A carriage slides along a walking robot's body and carries one leg. Two like plates, 30 mm apart, form its front and back. Twelve are needed a year.

Positions are in mm from the lead screw's axis, inboard and up.
- Lead screw, 6 mm across, passes through; its nut has M2.5 screws at (0, ±6.5).
- Housing of the lower guide's bearings: 16.97 mm across, at (-14, -39).
- Bush of the upper guide: spigot 11.46 mm, at (43, 6).
- Hip unit, held between the plates: M3 threads at (-76, 25.5), (-76, -24), (-40, 25.5) and (-40, -24).
- Spacers with M3 threads at (13, 11) and (-16, -25).
- At its peak the hip's gearing pushes the unit's outboard and inboard ends opposite ways, square to the plates, with about 130 N.
- Cables are tied to the top edge above the hip unit.
- Fixed parts that the plates slide past: the drive's motor, 25 mm across, at (15, -26); a rail below, with its top at -51; a rail inboard, from 56 on; sensor tabs above, which reach down to 19.2 between 5 and 15 inboard.
- The hip's gear turns outboard of the plates, with its near face at -80.
- Low mass.

Everything here is a hole pattern in one plane, so a flat laser-cut plate does it, with no bends. I use 1.5 mm 5052-H32, and one shape serves front and back. Its outline keeps 2.7 mm from the motor, 1 mm from the rail below and 0.5 mm from the hip's gear.

The guides decide how well the carriage runs. Their two seats are cut undersize and reamed to 17 and 11.5 mm. The screws get clearance holes of 3.4 and 2.9 mm, and the lead screw one of 7.

Three windows take out mass. The one at the hip unit is the delicate one, because the 130 N bends the bars round it across the thin sheet. I leave 7 mm above it and cut its upper corners off by 11 mm, which leaves a gusset at each end of the top bar. I estimate 140 MPa there at the peak, against a yield of 193, and want that tested. The same bar takes the cable ties.

The part in build123d (millimetres):

```python
"""Cheek."""

from build123d import *

HIP_Z = 148
CLEAR = {2: 2.4, 2.5: 2.9, 3: 3.4, 4: 4.5}
PLATE_T = 6
SCREW_AT = (-113, 133)
LOWER_GUIDE = (-14, -39)
UPPER_GUIDE = (43, 6)
SHEET_T = 1.5
BUSH_SEAT_D = 11.5
HOUSING_SEAT_D = 17
CHEEK = [(-79.5, -28, 3), (-36, -28, 5), (-22.5, -50, 11), (-3, -50, 11), (0, -20, 8), (8, -11, 8), (51, -3, 7), (51, 14, 7), (20, 17, 10), (0, 17, 10), (-35, 30, 5), (-79.5, 30, 3)]
CHEEK_BAR, CHEEK_GUSSET = 7, 11  # the hip's gearing pushes the unit's outboard and inboard ends opposite ways, so the bar above the window has a gusset at each end
WINDOW_OUTER, WINDOW_INNER, WINDOW_TOP = -72, -44, CHEEK[-1][1] - CHEEK_BAR
HIP_WINDOW = [(WINDOW_OUTER, -21, 4), (WINDOW_INNER, -21, 4), (WINDOW_INNER, WINDOW_TOP - CHEEK_GUSSET, 4), (WINDOW_INNER - CHEEK_GUSSET, WINDOW_TOP, 4),
              (WINDOW_OUTER + CHEEK_GUSSET, WINDOW_TOP, 4), (WINDOW_OUTER, WINDOW_TOP - CHEEK_GUSSET, 4)]
CHEEK_WINDOWS = [HIP_WINDOW, [(-35, -20, 4), (-6, -20, 3), (-6, -14, 3), (-11, -8, 3), (-11, 14, 4), (-35, 23, 4)],
                 [(19, -2, 3), (33, 1, 3), (33, 9, 3), (19, 10, 3)]]
CHEEK_SPACERS = [(13, 11), (-16, -25)]
CHEEK_SCREW_D = 7
NUT_HOLES = 13
HIP_OUTER_Y, HIP_INNER_Y = -186, -156
HIP_PLATE_SCREWS = (10.5, -39)


def outline(corners):
    """A face from (x, y, corner radius)."""
    with BuildSketch() as sketch:
        Polygon(*[corner[:2] for corner in corners], align=None)
        for x, y, radius in corners:
            fillet(sketch.vertices().sort_by_distance((x, y, 0))[0], radius)
    return sketch.sketch


CHEEK_SCREWS = [(y - SCREW_AT[0], HIP_Z + z - SCREW_AT[1]) for y in (HIP_OUTER_Y - PLATE_T / 2, HIP_INNER_Y + PLATE_T / 2) for z in HIP_PLATE_SCREWS] + CHEEK_SPACERS
NUT_SCREWS = [(0, -NUT_HOLES / 2), (0, NUT_HOLES / 2)]

with BuildPart() as part:
    extrude(outline(CHEEK), SHEET_T, dir=(0, 0, 1))
    for window in CHEEK_WINDOWS:
        extrude(outline(window), SHEET_T, dir=(0, 0, 1), mode=Mode.SUBTRACT)
    Hole(CHEEK_SCREW_D / 2)
    with Locations(LOWER_GUIDE):
        Hole(HOUSING_SEAT_D / 2)
    with Locations(UPPER_GUIDE):
        Hole(BUSH_SEAT_D / 2)
    with Locations(*CHEEK_SCREWS):
        Hole(CLEAR[3] / 2)
    with Locations(*NUT_SCREWS):
        Hole(CLEAR[2.5] / 2)

result = part.part
```
